Design the folding arm that drives 25 mm ISO 1173 C6.3 bits from a tool handle, at 3 N·m.

Datum: pivot centre, x to the working end, y to the spine when open. The arm turns on a 6.96 mm barrel, between dividers 2.3 mm apart. Two neighbours on one face end at x = 70.5; beyond them the free depth is 8.5 mm.

Open, a 2.5 mm lock tooth with flanks leaning 5 degrees comes in from the spine. Its inner corner is at (4.5, 8.8), and it needs 1.6 mm of engagement and a shoulder to stop on. A spring with its underside at y = 5.8 and its tip at x = 1.6 presses on the tang with 40 N and may lift 1.5 mm. It must hold the arm both open and shut.

Folded, the arm rests on a 4 mm pin at (10.5, -2.6). The hammer head then lies below y = 1 from x = 74 to 86, rises to 2.3 at x = 96.5 and 5.6 at x = 101, and stands up there as a wall to y = 9.6. A fingernail lifts the arm near x = 60, where the handle's edge is at y = 6. The bit must not fall out. Damp use; 100,000 a year.

A hexagon 7.3 mm over its corners cannot fit a 2.3 mm slot, so the arm is 2.2 mm thick and swells into a socket only from x = 71.5, past its neighbours. There it is 8.4 mm deep and 9.6 mm wide. That shape suits metal injection moulding in 420 stainless, with a side core for the socket. The hexagon is broached to 6.45 mm across flats before hardening, and the pivot hole is ground after it.

The bit seats at x = 75 on a steel floor. A 5 mm magnet, glued into a 2.2 mm deep pocket there, keeps it in. The arm's narrowest part, 6.4 × 2.2 mm, sees about 360 MPa in torsion at 3 N·m.

The tang has a shoulder and notch for the lock and a 7.3 mm round that lifts the spring by 1.5 mm. A corner holds the arm open and a cam draws it shut. An undercut hook at x = 54 to 65 stands clear of the handle's edge for the nail.

CAD program (FreeCAD, mm):

```python
"""Bit holder, drawn open about its pivot.

PIVOT, WIRE_TIP and STOP_PIN are places in the handle, whose axes point the same way as the open arm's.
"""

import FreeCAD as App
import Part
from FreeCAD import Vector
from math import cos, dist, radians, sin, sqrt


def turn(point, angle, origin=(0, 0)):
    """Where a point lies when it is turned by the angle and laid off from the origin."""
    (x, y), a = point, radians(angle)
    return origin[0] + x * cos(a) - y * sin(a), origin[1] + x * sin(a) + y * cos(a)


PIVOT = (157, 0)
SHIM_T = 0.2
STRIP_T, HOLDER_T, PLIER_T = 1.8, 2.2, 4
WIRE_Y = 5.8
WIRE_TIP = PIVOT[0] + 1.6
PIN_D = 4
STOP_PIN = (146.5, 2.6)
TOOTH_AT, TOOTH_W, TOOTH_H, HOOK = (4.5, 8.8), 2.5, 1.6, 5  # from the pivot; the flanks lean, so that load draws the tooth in
HEX_CORNER = 0.5
BORE = 7
TANG_R, TANG_FLAT, CAM_R, CAM_END, LOCK_PLAY = 7.3, 5.6, 3.5, 224, 0.12
KICK, LUG_X, SHOULDER = PIN_D / 2 - STOP_PIN[1], WIRE_TIP - PIVOT[0] + 0.5, 3.2
NOTCH = [turn(p, -HOOK, TOOTH_AT) for p in ((TOOTH_W, SHOULDER), (TOOTH_W, -0.3), (-LOCK_PLAY, -0.4), (-LOCK_PLAY, TOOTH_H))]
TANG = [*NOTCH, (LUG_X, NOTCH[-1][1]), (LUG_X, TANG_FLAT - 0.3), (0.6, TANG_FLAT), (-sqrt(TANG_R**2 - WIRE_Y**2), WIRE_Y),
        (*turn((TANG_R, 0), CAM_END), -TANG_R), (-0.85, -TANG_FLAT, -CAM_R), (4.5, -TANG_FLAT), (7.8, KICK), (13, KICK)]
CORNER = 0.3
SOCKET_Y, SOCKET_FROM, SOCKET_TO, SOCKET_D = 6.5, 71.5, 84.5, 9.6
SOCKET_T = HOLDER_T + STRIP_T + PLIER_T + 2 * SHIM_T
SOCKET_AF = 6.45
BIT_L = 25
BIT_SEAT = 75
MAGNET_D = 5
MAGNET_SEAT = 2.2
HOLDER = [(20, 5), (45, 3), (SOCKET_FROM + 2, 3), (SOCKET_FROM + 2, 9.4), (61.5, 9.4), (61.5, 11.6), (65, 11.6), (65, 13.4), (54, 14.2),
          (38, 13.3, 12), (30, 13.5), (19.5, 16), (16.5, 16), (8.5, 14.3)]  # its nail hook is undercut
SMOOTH = [TANG[6], TANG[8][:2], HOLDER[1]]  # too slight a bend to be rounded


def radius_arc(start, end, radius):
    """The shorter arc between two points; it bulges to the left of the way if the radius is positive, else to the right."""
    chord = end - start
    sag = abs(radius) - sqrt(radius**2 - (chord.Length / 2) ** 2)
    left = Vector(-chord.y, chord.x, 0).normalize()
    middle = (start + end) * 0.5 + left * (sag if radius > 0 else -sag)
    return Part.Arc(start, middle, end)


def outline(points):
    """The wire of an outline, with its corners still sharp."""
    edges = []
    start = Vector(*points[0])
    for x, y, *r in [*points[1:], points[0]]:
        end = Vector(x, y, 0)
        curve = radius_arc(start, end, r[0]) if r else Part.LineSegment(start, end)
        edges.append(curve.toShape())
        start = end
    return Part.Wire(edges)


def edges_along(prism, axis):
    """The edges that run the length of a prism."""
    return [e for e in prism.Edges if abs((e.Vertexes[1].Point - e.Vertexes[0].Point).dot(axis)) > 0.01]


def implement(points, thickness):
    """A flat implement on the common tang, pierced for the barrel."""
    barrel = Part.makeCylinder(BORE / 2, thickness)
    blank = Part.Face(outline(TANG + points)).extrude(Vector(0, 0, thickness))
    corners = [e for e in edges_along(blank, Vector(0, 0, 1))
               if all(dist((e.Vertexes[0].X, e.Vertexes[0].Y), p) > 0.01 for p in SMOOTH)]
    return blank.makeFillet(CORNER, corners).cut(barrel)


def on_socket_axis(x):
    """A point on the socket's axis."""
    return Vector(x, SOCKET_Y, SOCKET_T / 2)


def solid_bit_holder():
    """The socket lies beyond the tips of the two neighbours on one face."""
    socket = Part.makeBox(SOCKET_TO - SOCKET_FROM, SOCKET_D, SOCKET_T, Vector(SOCKET_FROM, SOCKET_Y - SOCKET_D / 2, 0))
    socket = socket.makeFillet(3.5, edges_along(socket, Vector(1, 0, 0)))
    holder = implement(HOLDER, HOLDER_T).fuse(socket).removeSplitter()
    foot = Vector(SOCKET_FROM, SOCKET_Y, HOLDER_T)
    inner_edge = min(holder.Edges, key=lambda e: e.CenterOfMass.distanceToPoint(foot))
    return holder.makeFillet(1, [inner_edge])


def magnet_pocket():
    return Part.makeCylinder((MAGNET_D + 0.3) / 2, 2 * MAGNET_SEAT, on_socket_axis(BIT_SEAT - MAGNET_SEAT), Vector(1, 0, 0))


hex_r = SOCKET_AF / cos(radians(30)) / 2
hexagon = [on_socket_axis(BIT_SEAT) + Vector(0, *turn((hex_r, 0), 60 * i)) for i in range(6)]
bit = Part.Face(Part.makePolygon([*hexagon, hexagon[0]])).extrude(Vector(BIT_L, 0, 0))
bit = bit.makeFillet(HEX_CORNER, edges_along(bit, Vector(1, 0, 0)))

result = solid_bit_holder().cut(bit).cut(magnet_pocket()).removeSplitter()
Part.show(result)
```
